Design the tie between the two side plates of a slat treadmill.

- The plates are 8 mm steel, with inner faces 566 mm apart. The tie joins the two.
- Datum: floor, on the treadmill's centreline.
- It runs through the inside of the belt loop. Free height there is 148 to 303 mm above the floor.
- A 135 kg walker's weight enters through rollers 266 mm from the centreline on each side. The plates hang from legs that stand 424 mm out, so the load tries to fold the plates inward.
- Assume one tie may have to take it all.
- Indoors, dry.
- Three in each machine, 180 a year.

Each side carries half of 1,324 N, with 158 mm between roller and leg. The tie therefore sees a steady bending moment of 662 × 0.158 = 105 Nm along its whole length.

A square steel tube, 60 × 60 × 4 mm, is stock material that only needs sawing to 566 mm. With its rounded corners its modulus is about 14,500 mm³, so the stress is about 7.2 MPa. What I'm after is stiffness: the plates hold the rollers, and these should stay level.

The ends are cut square and welded all round to the plates, which gives each joint 60 mm of height to resist the folding. Within the free height of 155 mm the tube leaves room for the belt to pass above and below.

Welding both ends shut would trap air, so there's a 4.5 mm vent at mid-length.

The part in CadQuery (millimetres):

```python
"""Cross member, along Z about its own middle, with X to the rear and Y up; its axis lies 215 above the floor."""

import cadquery as cq

CHASSIS_Y = 283
CROSS_MEMBER = (60, 60, 4)


def box_tube(section, start, end):
    """Hollow section (width, depth, wall) along Z, EN 10219."""
    width, depth, wall = section
    base = cq.Workplane("XY", origin=(0, 0, start))
    outer = base.rect(width, depth).extrude(end - start).edges("|Z").fillet(2 * wall)
    inner = base.rect(width - 2 * wall, depth - 2 * wall).extrude(end - start).edges("|Z").fillet(wall)
    return outer.cut(inner)


vent = cq.Workplane("YZ").circle(4.5 / 2).extrude(CROSS_MEMBER[0])

result = box_tube(CROSS_MEMBER, -CHASSIS_Y, CHASSIS_Y).cut(vent)
```
